This is the last gear and output shaft of a small servo. Heights are from the top of its lower bush.
- Bush bore 1.5 mm, top at 0, bears over its upper 1.5 mm, takes downward thrust.
- A loose gear, bore 2 mm, turns on the shaft from 0 to 2.9 mm.
- Driven at 6.1 mm centres by 8 teeth, module 0.3, 20 degrees, shift +0.55, tip 3.24 mm, up to about 5.2 mm; reduction 4.
- Ball bearing, bore 5 mm, inner ring 5.8 mm across, 6.7 to 8.7 mm; takes upward thrust. End play 0.15 mm.
- Stops for a 1.6 mm lug, between radii 4 and 5.2 mm, 5.4 to 6.8 mm high, met 100 degrees each way from neutral. At neutral the lug and the sensor's flat face away from the driving pinion.
- Case top at 9.5 mm. Above it, to 12.9 mm, a horn spline: 20 teeth, 4.9 mm, M2 screw.
- Sensor rotor from -4 to -6.7 mm, 1.48 mm hole with a sprung flat, 1.07 mm over the flat when free.
- 0.34 N m, with 34 N sideways at the tip.
- Open air; 100,000 a year.

If wheel, spline and sensor drive are one piece, no joint between them can slip. I mould it from 420 stainless powder, tap it, harden it to 48 HRC and grind the three journals and the flat in one holding. Stainless needs no plating on the exposed spline.

The wheel has 32 teeth, 2.2 mm wide. Below it a 1.98 mm axle carries the loose gear and ends in a shoulder on the bush. The bush can take 53 N, which bends the axle's root with about 200 N mm, or 265 MPa, so the root has a 0.15 mm radius.

The tail is 1.48 mm with a 2.8 mm long flat. The upper journal is 4.99 mm and slides in the ball bearing. A 5.6 mm collar meets only the inner ring, and the stop lug beside it ends 0.1 mm lower.

The spline has half a degree of draft so that it leaves the mould. Its M2 thread is 4 mm deep, countersunk to 2.6 mm.

The model, in CadQuery:

```python
"""Output gear. z = 0 is the wheel's underside, 2.9 mm above the bush's top when the shoulder stands on it, and 3.05 mm when the collar is up against the ball bearing.

Constants that end in _Z are heights from the case's underside, where the bush's top is at 19.1 mm.
"""

import math
import cadquery as cq

DECK_Z = 18
DRAFT = 0.5
LEAD_IN = 0.3
RING_Z = 28.6
PIN_Y = -6.1


class Gear:
    def __init__(self, module, teeth, shift, tip_d, root_d, thinning):
        self.module = module
        self.teeth = teeth
        self.shift = shift
        self.tip_d = tip_d
        self.root_d = root_d
        self.thinning = thinning


def involute(angle):
    return math.tan(angle) - angle


def gear_pair(module, teeth, centres, shift, tips):
    """A pinion with that profile shift, and the wheel that meshes with it at those centres."""
    alpha = math.radians(PRESSURE_ANGLE)
    working = math.acos(module * sum(teeth) * math.cos(alpha) / (2 * centres))
    both_shifts = (involute(working) - involute(alpha)) * sum(teeth) / (2 * math.tan(alpha))
    return (Gear(module, teeth[0], shift, tips[0], 2 * (centres - ROOT_ROOM) - tips[1], BACKLASH / 3),
            Gear(module, teeth[1], both_shifts - shift, tips[1], 2 * (centres - ROOT_ROOM) - tips[0], 2 * BACKLASH / 3))


PRESSURE_ANGLE, BACKLASH, ROOT_ROOM, ROOT_ROUNDING = 20, 0.03, 0.08, 0.04
OUTPUT_WHEEL = gear_pair(0.3, (8, 32), -PIN_Y, 0.55, (3.24, 10.16))[1]
FIRST_W, SECOND_W, THIRD_W, OUTPUT_W = 0.6, 0.8, 1.3, 2.2  # face widths
BORE_PLAY = 0.02
PIN_END_PLAY, SECOND_END_PLAY, OUTPUT_END_PLAY, WHEEL_GAP, CASE_GAP = 0.15, 0.1, 0.15, 0.2, 0.15
PIN_SEAT_Z = DECK_Z + CASE_GAP
BUSH_TOP_Z = PIN_SEAT_Z + FIRST_W + PIN_END_PLAY + WHEEL_GAP
THIRD_SEAT_Z = BUSH_TOP_Z + SECOND_W + SECOND_END_PLAY + OUTPUT_END_PLAY + WHEEL_GAP
OUTPUT_SEAT_Z = THIRD_SEAT_Z + THIRD_W + PIN_END_PLAY + WHEEL_GAP
AXLE_L = OUTPUT_SEAT_Z - BUSH_TOP_Z
OUTPUT_Z = OUTPUT_SEAT_Z + OUTPUT_END_PLAY
SPLINE_TEETH, SPLINE_D, SPLINE_ROOT_D, SPLINE_LAND, SPLINE_CHAMFER, TIP_Z = 20, 4.9, 4.2, 0.14, 0.4, 32
HORN_THREAD_D = 2
HORN_SINK_D = 2.6
HORN_THREAD_L, HORN_CORE_D, HORN_CORE_L, DRILL_POINT = 4, 1.6, 5, 118
COLLAR_D, LUG_W, LUG_GAP = 5.6, 1.6, 0.1
BEARING_BORE = 5
BEARING_Z = 25.8
JOURNAL_PLAY = 0.01
AXLE_D, AXLE_ROOT_R, TAIL_D, TAIL_Z, TAIL_CHAMFER = 2, 0.15, 1.5, 12.8, 0.2
TAIL_OVER_FLAT = 1.1
TAIL_FLAT_L = 2.8
TAIL_FLAT_Y = TAIL_OVER_FLAT - TAIL_D / 2


def level(z):
    return cq.Workplane("XY", origin=(0, 0, z))


def polar(r, angle):
    return r * math.cos(angle), r * math.sin(angle)


def half_tooth(gear, r):
    """Half the angle that a tooth takes at radius r; radial under the base circle."""
    alpha, pitch_r = math.radians(PRESSURE_ANGLE), gear.module * gear.teeth / 2
    thickness = gear.module * (math.pi / 2 + 2 * gear.shift * math.tan(alpha)) - gear.thinning
    roll = math.acos(min(1, pitch_r * math.cos(alpha) / r))
    return thickness / (2 * pitch_r) + involute(alpha) - involute(roll)


def gear_outline(gear):
    """Involute teeth with rounded roots, the first centred on +X."""
    root_r, tip_r, step = gear.root_d / 2, gear.tip_d / 2, 2 * math.pi / gear.teeth
    foot_r, base_r = root_r + ROOT_ROUNDING, gear.module * gear.teeth / 2 * math.cos(math.radians(PRESSURE_ANGLE))
    radii = [base_r + (tip_r - base_r) * (k / 4) ** 1.5 for k in range(5)]
    foot = half_tooth(gear, foot_r)
    outline = cq.Workplane("XY").moveTo(*polar(foot_r, -foot))
    for k in range(gear.teeth):
        middle = k * step
        rise = [polar(r, middle - half_tooth(gear, r)) for r in radii]
        fall = [polar(r, middle + half_tooth(gear, r)) for r in reversed(radii)]
        outline = (
            outline.lineTo(*rise[0])
            .spline(rise[1:], includeCurrent=True)
            .threePointArc(polar(tip_r, middle), fall[0])
            .spline(fall[1:], includeCurrent=True)
            .lineTo(*polar(foot_r, middle + foot))
            .threePointArc(polar(root_r, middle + step / 2), polar(foot_r, middle + step - foot))
        )
    return outline.close()


def spline_corners():
    step, root_r, tip_r = 2 * math.pi / SPLINE_TEETH, SPLINE_ROOT_D / 2, SPLINE_D / 2
    foot, top = (step - SPLINE_LAND / root_r) / 2, SPLINE_LAND / tip_r / 2
    tooth = [(root_r, -foot), (tip_r, -top), (tip_r, top), (root_r, foot)]
    return [polar(r, k * step + angle) for k in range(SPLINE_TEETH) for r, angle in tooth]


def output_blank(stock=0.0):
    """The output gear before its horn thread is cut, with stock for grinding on its three journals and its flat."""
    seat_z, spline_z, tip_z, tail_z = BEARING_Z - OUTPUT_Z, RING_Z - OUTPUT_Z, TIP_Z - OUTPUT_Z, TAIL_Z - OUTPUT_Z
    gear = gear_outline(OUTPUT_WHEEL).extrude(OUTPUT_W)
    # Collar with the stop lug, and the journal that slides in the ball bearing
    lug_h = seat_z - OUTPUT_W - LUG_GAP
    lug = (
        level(OUTPUT_W).circle(OUTPUT_WHEEL.tip_d / 2).extrude(lug_h)
        .intersect(level(OUTPUT_W).box(LUG_W, OUTPUT_WHEEL.tip_d, lug_h, centered=(True, False, False)))
    )
    gear = (
        gear.union(lug)
        .union(level(OUTPUT_W).circle(COLLAR_D / 2).extrude(seat_z - OUTPUT_W))
        .union(level(OUTPUT_W).circle((BEARING_BORE - JOURNAL_PLAY) / 2 + stock).extrude(spline_z - OUTPUT_W))
        .faces(">Z").edges().chamfer(LEAD_IN)
    )
    # Spline with its chamfer
    spline = level(spline_z - LEAD_IN).polyline(spline_corners()).close().extrude(tip_z - spline_z + LEAD_IN, taper=DRAFT)
    corner = (
        cq.Workplane("XZ")
        .polyline([(SPLINE_D / 2 - SPLINE_CHAMFER, tip_z), (SPLINE_D / 2, tip_z - SPLINE_CHAMFER), (SPLINE_D / 2, tip_z)])
        .close()
        .revolve(360, (0, 0, 0), (0, 1, 0))
    )
    gear = gear.union(spline).cut(corner)
    # Axle of the loose gear, and the tail with its flat
    gear = (
        gear.union(level(0).circle((AXLE_D - BORE_PLAY) / 2 + stock).extrude(-AXLE_L))
        .edges(cq.selectors.NearestToPointSelector((0, 0, 0))).fillet(AXLE_ROOT_R)
    )
    flat = (
        cq.Workplane("XY", origin=(0, TAIL_FLAT_Y + stock, tail_z))
        .box(AXLE_D, AXLE_D, TAIL_FLAT_L, centered=(True, False, False))
    )
    return (
        gear.union(level(0).circle((TAIL_D - BORE_PLAY) / 2 + stock).extrude(tail_z))
        .cut(flat)
        .faces("<Z").edges().chamfer(TAIL_CHAMFER)
    )


tip_z, point = TIP_Z - OUTPUT_Z, 1 / math.tan(math.radians(DRILL_POINT / 2))
# Horn thread
core = (
    cq.Workplane("XZ")
    .polyline([
        (0, tip_z),
        (HORN_CORE_D / 2, tip_z),
        (HORN_CORE_D / 2, tip_z - HORN_CORE_L),
        (0, tip_z - HORN_CORE_L - HORN_CORE_D / 2 * point),
    ])
    .close()
    .revolve(360, (0, 0, 0), (0, 1, 0))
)
result = (
    output_blank()
    .faces(">Z").workplane(origin=(0, 0, tip_z))
    .cskHole(HORN_THREAD_D, HORN_SINK_D, 90, depth=HORN_THREAD_L)
    .cut(core)
)
```
